Closes the end of a bearing drum against dust and fingers. Heights are from the drum's rim, outward positive.

- Drum: 50 mm outside, 42 mm H7 bore, four M2 threads at radius 22.8 mm, at 45°.
- Inside, a thin plate rests in the drum with its top 0.85 mm below the rim. The cap must keep it from lifting; its tabs cross the bore's edge.
- Sockets on that plate rise to 2.1 mm above the rim, and in one drum a flat lead to 3.4 mm, within a 30 mm circle.
- Two of each table's drums swing. Every point of the cap must stay within 66 mm of a centre on the drum's axis, 58 mm behind the rim.
- No load beyond handling. Clean laboratory.
- 400 a year, all alike.

Everything but the screw holes is round, so the cap is turned from 6061-T6 bar and then drilled.

The swing limit gives the outside its shape. A plain 50 mm disc tall enough for the flat lead, 5 mm, would reach √(63² + 25²) = 67.8 mm. So the flange is only 2 mm thick, and the middle rises another 3 mm as a cone from 39 to 31 mm. Flange edge and crown then both reach 65 mm.

The inside is a similar cone 3.5 mm deep, which just clears the flat lead and leaves a 1.5 mm crown.

A 41.94 mm spigot centres the cap in the bore. It is 0.8 mm long, so it stops 0.05 mm above the plate's tabs and keeps them in without clamping them. The M2 screws are countersunk, because proud heads at the flange's edge would break the swing limit.

The part in OpenSCAD (millimetres):

```openscad
// Cap.

$fn = 192;

CLEAR = 2.2;  // M2
LEAD_IN = 0.3;
DRUM_D = 50;
DRUM_BORE = 42;
CAP_T = 2;
CAP_RISE = 3;
CAP_FOOT_D = 39;
CAP_TOP_D = 31;
CAP_EDGE = 0.3;
CAP_SCREW_R = 22.8;
CAP_HEAD_D = 3.8;
SPIGOT_H = 0.8;
SPIGOT_BORE = 39;
CAP_ROOM_D = 30;
CAP_ROOM_H = 3.5;
eps = 0.01;

spigot = DRUM_BORE - 0.06;
top = CAP_T + CAP_RISE;


// Places its children at even steps on a circle.
module polar(radius, count, start = 45) {
    for (k = [0 : count - 1])
        rotate([0, 0, start + 360 * k / count])
            translate([radius, 0, 0])
                children();
}


// A round piece, from the (diameter, z) corners of half its section.
module revolved(corners) {
    rotate_extrude()
        polygon([for (c = corners) [c[0] / 2, c[1]]]);
}


// A hole that goes down from z = 0; mouth is the diameter of a 90 degree countersink.
module hole(d, depth, mouth = 0) {
    translate([0, 0, -depth - eps])
        cylinder(h = depth + 2 * eps, d = d);
    if (mouth > 0)
        translate([0, 0, -mouth / 2])
            cylinder(h = mouth / 2 + eps, r1 = 0, r2 = mouth / 2 + eps);
}


difference() {
    revolved([
        [0, CAP_ROOM_H],
        [CAP_ROOM_D, CAP_ROOM_H],
        [SPIGOT_BORE, 0],
        [SPIGOT_BORE, -SPIGOT_H],
        [spigot - 2 * LEAD_IN, -SPIGOT_H],
        [spigot, LEAD_IN - SPIGOT_H],
        [spigot, 0],
        [DRUM_D - 2 * CAP_EDGE, 0],
        [DRUM_D, CAP_EDGE],
        [DRUM_D, CAP_T],
        [CAP_FOOT_D, CAP_T],
        [CAP_TOP_D, top],
        [0, top]
    ]);
    translate([0, 0, CAP_T])
        polar(CAP_SCREW_R, 4)
            hole(CLEAR, CAP_T, CAP_HEAD_D);
}
```
